This bar lets four fuse covers open only at OFF. In mm: x right and z up from the spindle's axis, y back from the hood's face.

- Poles, x 16 to 144, at up to 690 V: windows y 5.8 to 12.2, z -45.45 to -41.35. The bar is threaded in from the right.
- Hood, left of x 16: window and screw bosses leave only y 8.5 to 12.2.
- Slider peg: x -11.3 to 0.7, underside z -43.85, back to y 12; moves 4.5 right for ON, 14 N at most.
- Latches: 8 wide at x 32, 64, 96 and 128, top z -45.4. They rise 1.8 to open.
- Blockers: 8 wide, top z -43.75. At an open cover one springs forward to y 8.7 and must stop the bar within 1 mm.
- A fuse blade offered low can catch the bar's upper front edge.

10,000 a year, V-0.

The bar runs through all four poles, so it must insulate: glass-filled PA6 V0, injection moulded with its notches.

It is 158.3 mm long and 6 × 3.8 mm in section. Nothing stands out from that section, because it has to pass every window from one end.

Four notches, 9.4 mm wide and 1.8 deep, stand over the latches at OFF and let them rise. After 4.5 mm of travel solid bar covers 3.8 mm of each latch, 0.1 mm above it, and the latch cannot lift.

The same notches take the blockers. With 0.7 mm free at each side, a blocker stops the bar almost at once.

Left of x 16.5 the bar is only 3.3 mm deep, to pass behind the screw bosses. A notch there, open at the top, takes the peg, which drives it both ways. A ramp along the upper front edge lifts a blade that is offered low.

The model, in FreeCAD:

```python
"""Interlock bar. At ON it lies over the latches of the covers; at OFF its notches do.

x and z are as in the brief, but y = 0 lies 63 mm behind the hood's face: add 63 to get the brief's y.
"""

import math

import FreeCAD as App
import Part
from FreeCAD import Vector

DRAFT = 0.6
POLES = 4
PITCH = 32
HALF = PITCH / 2
RIM = -60
MECH_LEFT, MECH_RIGHT = 22, 16  # from the spindle
MECH_W = MECH_LEFT + MECH_RIGHT
LOCK_PEG = (-11.3, 0.7, -43.85, -33)
LOCK_BAR, BAR_NECK, NOTCH_Z = (-57, -51, -45.3, -41.5), -54.3, -43.5
LATCH_W = 8


def rect(u0, u1, v0, v1, r, z):
    """A rectangular wire at height z, its corners rounded by r."""
    if not r:
        return Part.makePolygon([Vector(u1, v1, z), Vector(u0, v1, z), Vector(u0, v0, z),
                                 Vector(u1, v0, z), Vector(u1, v1, z)])
    corners = [(u1 - r, v1 - r, 0), (u0 + r, v1 - r, 90), (u0 + r, v0 + r, 180), (u1 - r, v0 + r, 270)]
    arcs = [Part.makeCircle(r, Vector(u, v, z), Vector(0, 0, 1), a, a + 90) for u, v, a in corners]
    edges = []
    for arc, following in zip(arcs, arcs[1:] + arcs[:1]):
        edges += [arc, Part.makeLine(arc.Vertexes[-1].Point, following.Vertexes[0].Point)]
    return Part.Wire(edges)


def pull(u0, u1, v0, v1, r=0, way=1):
    """A drafted block from the back of the bar to its front; it widens if way is 1 and narrows if -1."""
    depth = LOCK_BAR[1] - LOCK_BAR[0]
    d = way * depth * math.tan(math.radians(DRAFT))
    root = rect(u0, u1, v0, v1, r, 0)
    tip = rect(u0 - d, u1 + d, v0 - d, v1 + d, r + d if r else 0, depth)
    body = Part.makeLoft([root, tip], True, True)
    body.Placement = App.Placement(Vector(0, LOCK_BAR[1], 0), App.Rotation(Vector(1, 0, 0), 90))
    return body


bar = pull(LOCK_PEG[0] - 3, MECH_RIGHT + POLES * PITCH, *LOCK_BAR[2:], r=1, way=-1)
bar = bar.cut(pull(*LOCK_PEG[:2], LOCK_PEG[2] - 0.05, 0))
for k in range(POLES):
    mid = MECH_RIGHT + HALF + k * PITCH
    bar = bar.cut(pull(mid - LATCH_W / 2 - 0.7, mid + LATCH_W / 2 + 0.7, -60, NOTCH_Z, 0.3))

# its end passes behind the hood's screw bosses
bar = bar.cut(Part.makeBox(MECH_W, BAR_NECK - RIM, 60, Vector(MECH_RIGHT + 0.5 - MECH_W, RIM, -60)))

# a ramp lifts the blade of a link that is offered low
ramp = Part.Face(Part.makePolygon([
    Vector(MECH_RIGHT, LOCK_BAR[0], NOTCH_Z + 0.7),
    Vector(MECH_RIGHT, BAR_NECK - 0.2, LOCK_BAR[3]),
    Vector(MECH_RIGHT, LOCK_BAR[0], LOCK_BAR[3]),
    Vector(MECH_RIGHT, LOCK_BAR[0], NOTCH_Z + 0.7),
]))
bar = bar.cut(ramp.extrude(Vector(POLES * PITCH, 0, 0)))

result = bar
Part.show(result)
```
